A vertical ball screw hangs from a deck plate, 204 mm from the axis of the column that carries the plate. When all brakes drop at once the screw pushes the deck upward with up to 33 kN, and a tie down to the turntable is to share that load. The two plates are 799.5 mm apart; a separate ring, nominally 5 mm thick and ground at assembly, fills the gap at the top. Each plate is 24.5 mm thick with a clearance hole for one M12 screw. Measured from the tie's axis, a moving nut block passes at 32 mm on one side and the arm's pivot caps at 33 mm on the other. Yearly need: 60.

The load is a straight pull, so a round bar with a thread in each end does the job. It is sawn from 30 mm C45, faced to 799.5 − 5 = 794.5 mm and blackened. The fitted ring takes up the tolerance of the welded frame, so the length itself needs no special care.

A radius of 15 mm leaves 17 mm to the nut block and 18 mm to the pivot caps.

Even if the tie took all 33 kN, its weakest section, across the M12 thread, would see 33,000 / (707 − 113) = 56 MPa. The screw is the tighter limit, at 33,000 / 84 = 390 MPa, which grade 8.8, with a yield of 640 MPa, carries. The threads are 26 mm deep, to take about 20 mm of screw with room at the bottom.

The part in CadQuery (millimetres):

```python
"""Tie bar."""

import cadquery as cq

SKIM = 0.5  # every face that seats a bearing, a guide or the next weldment is ground by SKIM, after welding and stress relief
COLUMN_H = 780
CAP_T = 20 - SKIM
TIE_D = 30
TIE_SHIM = 5
PITCH = {3: 0.5, 4: 0.7, 5: 0.8, 6: 1, 8: 1.25, 10: 1.5, 12: 1.75, 16: 2}


def tap(body, face, d, depth):
    """A blind thread, with the tap drill three pitches deeper."""
    pitch = PITCH[d]
    core = round(d - pitch + 0.01, 1)
    return body.faces(face).workplane().cboreHole(core, d, depth, depth + 3 * pitch)


TIE_L = COLUMN_H + CAP_T - TIE_SHIM

piece = cq.Workplane("XY").circle(TIE_D / 2).extrude(TIE_L)
piece = tap(piece, "<Z", 12, 26)
piece = tap(piece, ">Z", 12, 26)

result = piece
```
